Two vertical guide rods in a small press need their upper ends held, and the frame needs its sides tied together there. One part does both. Measure in mm: x from the middle, y back from the case's front seam, z up from the bench.

The side frames' inner faces are at x ±75. Their columns run from y 152 to 200, with M4 screws coming through at y 162 and 190, z 330.5. The rods are 12 mm thick, stand at (±38, 145), end at z 330 and have M5 threads in their ends. The top cover rests at z 338 on bosses with M3 inserts at (±62, 185). Two cable tie mounts hang below, on M3 screws at (12, 134) and (12, 184).

Sealing pushes the rods' tops back with 71 N in all. If the upper limit switch fails, the 21 mm bushings on the rods must be stopped at z 326, against about 500 N from the stalled lift motor. Yearly need: 1,000.

The stalled motor is the hard case here, not the sealing force. The two bushings push up with 250 N each, 37 mm from the side frames: 250 × 37 = 9.3 N m. Where the rod seats take 12 mm out of the 72 mm depth, a 12 mm plate sees 9,250 / (60 × 12² / 6) = 6.4 MPa.

The plate is milled from 6061-T6 and anodised. It fills the 150 mm between the side frames and runs from y 128 to 200. The rods stand in front of the columns, so the plate reaches forward past them and leaves 11 mm of metal ahead of each seat.

Each seat is 12 mm in diameter and 4 mm deep, with a 0.5 mm lead-in that helps the plate down on to both rods. M5 screws from above pull the rods in. The side screws enter M4 threads 10 mm deep in the edges. Plain 3.4 mm holes let the top cover's screws come up from below.

The part in CadQuery (millimetres):

```python
"""Bridge. x runs from the middle, y back from the case's front seam, and z up from the plate's underside, 326 mm above the bench."""

import cadquery as cq

PITCH = {2: 0.4, 3: 0.5, 4: 0.7, 5: 0.8}
CLEAR = {2: 2.4, 3: 3.4, 4: 4.5, 5: 5.5}


def sides(*points):
    """The points, then their mirror images across the middle plane."""
    return [(s * x, *rest) for s in (1, -1) for x, *rest in points]


top_bosses_rear = sides((62, 185))
frame_half = 75
plate_t = 12
frame_to = 200
edge_z = 4.5
bridge_screws = [(y, edge_z) for y in (162, 190)]
frame_thread = 10
blind_thread = 6
rod_x = 38
rod_y = 145
rod_d = 12
rod_seat = 4
chamfer_wide = 0.5
rods = sides((rod_x, rod_y))
bridge_ties = [(12, 134), (12, 184)]


def tapped(size, deep, plane, points):
    """Blind threads, drilled three pitches deeper."""
    return (
        plane.pushPoints(points)
        .circle(size / 2)
        .extrude(deep)
        .pushPoints(points)
        .circle((size - PITCH[size]) / 2)
        .extrude(deep + 3 * PITCH[size])
    )


def frame_plate(y_from, screws):
    edge_threads = tapped(4, frame_thread, cq.Workplane("YZ", origin=(-frame_half, 0, 0)), screws)
    return (
        cq.Workplane("XY")
        .box(2 * frame_half, frame_to - y_from, plate_t, centered=(True, False, False))
        .translate((0, y_from, 0))
        .edges("|Z")
        .fillet(2)
        .pushPoints(rods)
        .circle(CLEAR[5] / 2)
        .cutThruAll()
        .cut(edge_threads)
        .cut(edge_threads.mirror("YZ"))
    )


bridge = (
    frame_plate(rod_y - 17, bridge_screws)
    .pushPoints(rods)
    .circle(rod_d / 2)
    .cutBlind(rod_seat)
    .faces("<Z")
    .edges("%CIRCLE")
    .edges(cq.selectors.RadiusNthSelector(-1))
    .chamfer(chamfer_wide)
    .pushPoints(top_bosses_rear)
    .circle(CLEAR[3] / 2)
    .cutThruAll()
    .cut(tapped(3, blind_thread, cq.Workplane("XY"), bridge_ties))
)

result = bridge
```
